A wafer loader runs on a beam that overhangs its post by 1.2 m to the left. Design the beam's floor, which joins its upright web to the post and carries the chain drive.

From the drive shaft's axis:
- **Post head:** flat, 134 × 50 mm, centred 9.5 mm left; four M6 threads, 112 × 24 mm apart. The shaft's 26 mm bearing lies flush in it and must be kept in. A 20 mm sprocket hub stands on it.
- **Web:** 12 mm thick, centred 80 mm in front; nine M6 threads from below, from 34 mm right to 1,246 mm left.
- **Idler:** M6 pin 1,251 mm left, adjustable by 4 mm each way.
- **Chain cover:** four M4 screws from behind, 20 mm back, 106 to 1,106 mm left.
- **Cables:** 10 mm bush, 61 mm right.

The chain glides just above. Covers end 80 mm right and 1,292 mm left. Beam and load weigh about 30 kg, centred 0.65 m from the post (estimates). Clean room, 20 a year.

Everything here lies in one plane, so a flat plate does it: 1,368 × 106 × 10 mm of 6061-T6, routed in one set-up, which keeps the two chain axes in line. Only the four M4 threads in the rear edge need a jig. It is anodised so that it doesn't shed particles.

**Thickness.** The web stands beside the post head, not over it, so the plate is twisted between them. The moment is 30 × 9.81 × 0.65 = 191 N·m. Over the head's 134 mm that gives 3 × 191,000 / (134 × 10²) = 43 MPa of shear, which the alloy takes easily. It does give, though: across the 49 mm between web and head, that stress twists the plate by up to 43 × 49 / (26,000 × 10) = 0.008 rad, so the beam's free end sinks by up to 10 mm. The loader's head has studs for height and pitch, which must be set with the load on and the loader run in. Each M6 screw of the farther pair pulls about 191 / 0.112 / 2 = 850 N.

**Holes.**
- The post's screws are countersunk, so the chain passes over them.
- A 22 mm hole clears the sprocket's hub by 1 mm, and its rim covers the bearing's outer ring by 2 mm.
- The idler's slot, 16 × 6.6 mm, gives 4.7 mm each way.

CAD program (CadQuery, mm):

```python
"""Beam base.

x = 0 is the plate's middle, y = 0 its front edge and z = 0 its underside; the drive shaft's axis stands at x = 606, y = 86.
DRIVE_X, BEAM_FRONT and the like are places in the whole machine.
"""

import cadquery as cq

SIDES = (-1, 1)
BOX_L = 286
SKIN = 1.5
CLEAR = {3: 3.4, 4: 4.5, 5: 5.5, 6: 6.6, 8: 9, 10: 11}
RUN_OUT = {3: 2.5, 4: 3.5, 5: 4, 6: 4.5}  # blind holes go so far past the screw, for the tap and the drill's point
SUNK_HEAD = 2.24  # ISO 10642: across, in diameters
DRIVE_Y = -102  # middle of the loader's post, and the drive shaft's axis
SMALL_GROMMET = 10
POST_W = 100
POST_X = -BOX_L - SKIN - POST_W / 2
CROSS_HEAD_W = 134
BEAM_L = 1372
BEAM_END = -248
BEAM_FRONT = DRIVE_Y - 86
BEAM_X = BEAM_END - BEAM_L / 2
BEAM_BASE_W = 106
BEAM_BASE_T = 10
WEB_T = 12
BEAM_END_T = 10
WEB_L = BEAM_L - 2 * BEAM_END_T - 4
DRIVE_X = -328
BEARING_RELIEF = 22
CHAIN_PITCH = 9
CHAIN_SPAN = 139
IDLER_X = DRIVE_X - CHAIN_SPAN * CHAIN_PITCH
LIMIT_CABLE_X = BEAM_X + WEB_L / 2 - 7


def corners(length, width):
    return [(sx * length / 2, sy * width / 2) for sx in SIDES for sy in SIDES]


def spread(first, last, count):
    return [first + (last - first) * k / (count - 1) for k in range(count)]


DRIVE_LINE = DRIVE_Y - BEAM_FRONT
BEAM_SEATS = [(POST_X - BEAM_X + x, DRIVE_LINE + y) for x, y in corners(CROSS_HEAD_W - 22, 24)]
WEB_SEATS = [(x, WEB_T / 2) for x in spread(-640, 640, 9)]
BEAM_GROMMET = [(LIMIT_CABLE_X - BEAM_X, DRIVE_LINE)]
CHAIN_COVER_SEATS = [(x, 0) for x in spread(-500, 500, 4)]


def make_beam_base():
    base = (
        cq.Workplane("XY")
        .box(WEB_L + 2 * BEAM_END_T, BEAM_BASE_W, BEAM_BASE_T, centered=(True, False, False))
        .faces(">Z")
        .workplane(origin=(0, 0, 0))
        .pushPoints([(DRIVE_X - BEAM_X, DRIVE_LINE)])
        .hole(BEARING_RELIEF)  # its rim keeps the bearing in
        .pushPoints(BEAM_GROMMET)
        .hole(SMALL_GROMMET)
        .pushPoints([(IDLER_X - BEAM_X, DRIVE_LINE)])
        .slot2D(16, CLEAR[6])  # tensions the chain
        .cutThruAll()
        .pushPoints(BEAM_SEATS)
        .cskHole(CLEAR[6], SUNK_HEAD * 6, 90)
        .pushPoints(WEB_SEATS)
        .hole(CLEAR[6])
    )
    # Blind threads for M4 x 10 screws through the chain cover's 1.5 mm sheet, measured from its outside; they go 3.5 mm past the screws
    threads = (
        cq.Workplane("XZ", origin=(0, BEAM_BASE_W + SKIN, BEAM_BASE_T / 2))
        .pushPoints(CHAIN_COVER_SEATS)
        .circle(4 / 2)
        .extrude(10 + RUN_OUT[4])
    )
    return base.cut(threads)


result = make_beam_base()
```
